Crews open this cap with wet gloves to fill a drone's 52 L detergent tank. It screws onto a neck with an M120 x 3 outside thread, 26 mm high, and presses a 2 mm flat gasket of 102 x 117 mm on the neck's mouth, the datum; a strainer's rim, 101 mm across, stands 1.5 mm above the mouth. A vent valve passes through the middle with an M16 x 1.5 stem, 14 mm long, a sealing washer under its head and a 5 mm nut inside. The canopy leaves 60 mm above the mouth, pressure stays under 50 mbar, and 100 caps are needed a year.

A mould with an unscrewing core would not pay at 100 a year, so the cap is turned and threaded from polypropylene, which detergent does not attack. Only the grip is milled.

The outside is 132 mm, which leaves at least 5 mm of wall round the thread. The thread engages over 17 mm, more than five turns. Above it a recess 121 mm wide and 6 mm deep gives the threading tool its run-out and houses the gasket with room to spare.

The top is 6 mm thick. With the squeezed washer and the nut that makes under 13 mm, so the valve's 14 mm stem reaches through; its hole is 16.5 mm.

Twenty-four flutes, 1 mm deep and 20 mm long, give a wet glove its hold. The cap stands less than 8 mm above the mouth, so there is room below the canopy to unscrew and lift it.

The model, in FreeCAD:

```python
"""Filler cap."""

import FreeCAD as App
import Part
from FreeCAD import Vector

NECK_THREAD = 120
LID = [(66, -23), (66, 4.5), (64.5, 6)]  # from the face that presses the gasket
LID_BORE = [(60.5, 0), (60.5, -6), (NECK_THREAD / 2, -6), (NECK_THREAD / 2, -23)]
LID_FLUTES, FLUTE_D, FLUTE_R, FLUTE_L = 24, 10, 70, 20
PORT_HOLE = 16.5


def spin(outline, bore):
    """Revolves (radius, z) points about z, closed along a bore of the given radius."""
    points = [(bore, outline[0][1]), *outline, (bore, outline[-1][1])]
    points.append(points[0])
    wire = Part.makePolygon([Vector(r, 0, z) for r, z in points])
    return Part.Face(wire).revolve(Vector(0, 0, 0), Vector(0, 0, 1), 360)


lid = spin([*LID_BORE, *LID], PORT_HOLE / 2)

flute = Part.makeCylinder(FLUTE_D / 2, FLUTE_L, Vector(FLUTE_R, 0, LID[-1][1] - FLUTE_L))
flutes = [
    flute.rotated(Vector(0, 0, 0), Vector(0, 0, 1), i * 360 / LID_FLUTES)
    for i in range(LID_FLUTES)
]

result = lid.cut(flutes)
Part.show(result)
```
